- Task: pull a grinder's crank onto a tapered square and keep it there; undone by hand for washing and storage.
- All depths are from the flat back of the crank's hub, which is 28 mm across with rounded edges.
- The hub has a 6.6 mm clearance hole, 3 mm long.
- The feed screw's M6 × 1 thread starts 4.5 mm deep and ends at 16.5 mm.
- The taper must still be pulled tight if it seats slightly deeper.
- Tightening torque: about 1 Nm from bare fingers.
- Splashed, then washed and dried by hand.
- Yearly need: 50,000.

The shank must reach well into the thread without touching its end. At 14 mm long it engages 9.5 mm, over one and a half diameters, and keeps 2.5 mm in hand for a taper that seats deeper.

One newton-metre pulls with about 1 / (0.2 × 0.006) = 830 N. That load goes into the hub through a 15 mm collar, which bears on a full ring round the 6.6 mm hole.

The head is a flat paddle, 19 mm wide, 12 mm long and 4 mm thick, with a rounded rim. A narrow neck joins it to the collar and keeps the fingers off the hub.

Such a flat head on a round collar suits drop forging, with the parting along the paddle. Mild steel S235 forges and threads easily and is strong enough for finger torque. The shank is turned and threaded, and the piece is tinned against washing water.

The model, in CadQuery:

```python
"""Thumb screw."""

import cadquery as cq

CHAMFER = 0.8
M6 = 6
THUMB_COLLAR_D, THUMB_NECK_D, THUMB_L, THUMB_HEAD = 15, 7, 19, (12, 19, 4)  # head: length, span, thickness
THUMB_SHANK_L = 14
THUMB_SHANK = [(0, M6 / 2), (THUMB_SHANK_L - CHAMFER, M6 / 2), (THUMB_SHANK_L, M6 / 2 - CHAMFER)]


def turned(*outline):
    """A round about X from its outline (x, radius)."""
    points = [(outline[0][0], 0), *outline, (outline[-1][0], 0)]
    return cq.Workplane("XY").polyline(points).close().revolve(360, (0, 0), (1, 0))


def paddle(middle, length, span, thickness):
    """A flat wing with a rounded rim."""
    return (
        cq.Workplane("XY", origin=(middle, 0, -thickness / 2))
        .slot2D(span, length, 90)
        .extrude(thickness)
        .faces("|Z")
        .edges()
        .fillet(0.44 * thickness)
    )


def thumb_head():
    length, span, thick = THUMB_HEAD
    middle, collar_r = length / 2 - THUMB_L, THUMB_COLLAR_D / 2
    neck = turned(
        (middle, 1), (length - THUMB_L - 1, THUMB_NECK_D / 2), (-2, collar_r - 1), (-1, collar_r), (0, collar_r)
    )
    # the seam between neck and paddle is the only edge that is neither straight nor round
    return (
        paddle(middle, length, span, thick)
        .union(neck)
        .edges()
        .filter(lambda e: e.geomType() not in ("LINE", "CIRCLE"))
        .fillet(1.5)
    )


result = thumb_head().union(turned(*THUMB_SHANK))
```
